- Bearing for the main hinge of a clamshell grab's shell.
- Datum: middle of the lug, on the hinge axis.
- Lug: 76 mm thick structural steel, bored 85 mm right through.
- Pin: hardened steel, nominally 70 mm with 0.25 mm of play; it doesn't turn in its fork. Grease comes out of an 8 mm cross hole at the datum.
- Dust seals: one at each end of the same bore, 7 mm wide.
- Motion: 82° to and fro on every bite, slowly.
- Load: about 155 kN in normal work; 415 kN when one shell jams.
- Wet sand outside the seals, grease once a day.
- Must be replaceable without welding; 160 a year.

Slow swinging under high load, with grit close by, calls for a hard surface and grease rather than a soft bearing metal. The bush is turned from 16MnCr5 tube, case hardened and ground: hard where the pin rubs, tough behind it.

Its length is 62 mm, which leaves room for both seals in the lug. Less the groove and the chamfers, 54 mm carries load. That gives 41 MPa in normal work (155 kN / 70 × 54 mm) and 110 MPa when a shell jams.

The outside is 0.09 mm over the lug's bore, so it presses in and can be pressed out again. That squeeze closes the bore by up to 0.1 mm, so I grind it to 70.1 mm beforehand. A groove 6 mm wide and 1 mm deep runs round the middle, where the pin's cross hole feeds it. All ends are chamfered by 1 mm.

CAD program (OpenSCAD, mm):

```openscad
// Hinge bush.

$fn = 180;

lead_in = 1;  // chamfer at the mouth of each bore and the end of each shaft
// a bush's bore is ground larger by what it closes when it is pressed in
bush_press = 0.09;
bush_closing = 0.1;

hinge_pin_d = 70;
bush_bore = hinge_pin_d + bush_closing;
bush_seat = 85;
bush_length = 62;
bush_groove_z = 0;
grease_groove_deep = 1;
grease_groove_wide = 6;

module plain_bush(bore, seat, length, groove_z) {
    r = (seat + bush_press) / 2;
    bore_r = bore / 2;
    end = length / 2;

    rotate_extrude()
        difference() {
            polygon([
                [bore_r + lead_in, -end],
                [r - lead_in, -end],
                [r, -end + lead_in],
                [r, end - lead_in],
                [r - lead_in, end],
                [bore_r + lead_in, end],
                [bore_r, end - lead_in],
                [bore_r, -end + lead_in]
            ]);
            translate([0, groove_z - grease_groove_wide / 2])
                square([bore_r + grease_groove_deep, grease_groove_wide]);
        }
}

plain_bush(bush_bore, bush_seat, bush_length, bush_groove_z);
```
